- Turns a spray lance ±30° and feeds it water at 310 bar. 300 a year.
- Datum: where the jet's line crosses the tilt axis; x along the axis, mm.
- Bushes: Ø15 bore; their inner flange faces stand at x ±13.2.
- Water arrives from the side at x -32.5, in a Ø15.05 seal bore with a gallery 9 wide there. Seals: O-rings 12 × 1.5 with back-up rings 12.5 × 15 × 1.3.
- Lance: Ø14, bore 7, with a Ø17 collar that sits 9 in front of the axis and a Ø9.9 spigot, 3 long.
- Gear: bore 10, back face at x 24, hub end at x 38, cross pin Ø3 at x 34; 7.2 N m peak.
- Recoil 110 N along the lance. Water and detergent.

Fed from its end, the shaft would be pushed sideways by 31 MPa × 178 mm² = 5.5 kN. So water enters through a side hole between two equal O-rings, and the pressure balances.

Each groove is 3.4 mm wide, for ring and back-up, and 12.5 mm at its root, which squeezes the cord by 15 %. Beside the 7 mm waterway the hoop stress at the inner groove is 59 MPa. The waterway is drilled from the left to the middle, and an M8 plug closes it outside the side hole.

A hub 28 mm thick and 26 mm long runs between the bush flanges with 0.2 mm at each side. A flat 9 mm from the axis, with a 10 mm socket, takes the lance for welding; a thread would be one more leak. Stainless 316 welds well and resists detergent.

The right end steps to 10 mm for the gear. Its pin carries about 720 N at each side. The shaft is turned, with the flat milled.

CAD program (build123d, mm):

```python
"""Tilt shaft. Drawn along z; the lance is welded on from -y, the water enters from +y."""

from build123d import *

LEAD_IN = 0.5
SHAFT_D, SHAFT_HUB_D, SHAFT_HUB_HALF, SHAFT_FLAT, SHAFT_LEFT, SHAFT_RIGHT, WATERWAY = 15, 28, 13, 9, -45, 38, 7
LANCE_SPIGOT = 10
LANCE_SPIGOT_L = 3
PLUG_L = 8
FEED_X = -32.5
SEAL_SPAN = 9.2
SEAL_GROOVE = 3.4
SEAL_ROOT = 12.5
SEAL_X = (FEED_X + SEAL_SPAN, FEED_X - SEAL_SPAN)
GEAR_X = 24
GEAR_BORE = 10
GEAR_PIN = 10


def turn(profile, mode=Mode.ADD):
    """Revolves a profile of (radius, z) about z."""
    with BuildSketch(Plane.XZ) as sketch:
        Polygon(*profile, align=None)
    revolve(sketch.sketch, Axis.Z, mode=mode)


def rod(d, at, along, length, mode=Mode.ADD):
    with Locations(Plane(at, z_dir=along)):
        Cylinder(d / 2, length, align=(Align.CENTER, Align.CENTER, Align.MIN), mode=mode)


def bore(d, at, along, depth):
    rod(d, at, along, depth, Mode.SUBTRACT)


def slab(x, y, z, mode=Mode.ADD):
    """A box between the limits x, y and z."""
    with Locations(Vector(sum(x), sum(y), sum(z)) / 2):
        Box(*(abs(b - a) for a, b in (x, y, z)), mode=mode)


Y = Vector(0, 1, 0)
Z = Vector(0, 0, 1)

r, hub, end = SHAFT_D / 2 - 0.02, SHAFT_HUB_D / 2, GEAR_BORE / 2 - 0.015
with BuildPart() as shaft:
    turn([(0, SHAFT_LEFT), (r - LEAD_IN, SHAFT_LEFT), (r, SHAFT_LEFT + LEAD_IN), (r, -SHAFT_HUB_HALF), (hub, -SHAFT_HUB_HALF), (hub, SHAFT_HUB_HALF), (r, SHAFT_HUB_HALF), (r, GEAR_X - LEAD_IN), (r - LEAD_IN, GEAR_X), (end, GEAR_X), (end, SHAFT_RIGHT - LEAD_IN), (end - LEAD_IN, SHAFT_RIGHT), (0, SHAFT_RIGHT)])
    for z in SEAL_X:
        turn([(SEAL_ROOT / 2, z - SEAL_GROOVE / 2), (hub, z - SEAL_GROOVE / 2), (hub, z + SEAL_GROOVE / 2), (SEAL_ROOT / 2, z + SEAL_GROOVE / 2)], Mode.SUBTRACT)
    bore(WATERWAY, (0, 0, SHAFT_LEFT), Z, -SHAFT_LEFT)
    bore(8, (0, 0, SHAFT_LEFT), Z, PLUG_L + 1.5)
    slab((-hub, hub), (-hub, -SHAFT_FLAT), (-hub, hub), Mode.SUBTRACT)
    bore(3, (0, -hub, GEAR_X + GEAR_PIN), Y, SHAFT_HUB_D)
    bore(LANCE_SPIGOT, (0, -SHAFT_FLAT, 0), Y, LANCE_SPIGOT_L + LEAD_IN)
    bore(WATERWAY, (0, -SHAFT_FLAT, 0), Y, SHAFT_FLAT + 2)
    bore(WATERWAY, (0, 0, FEED_X), Y, hub)

result = shaft.part
```
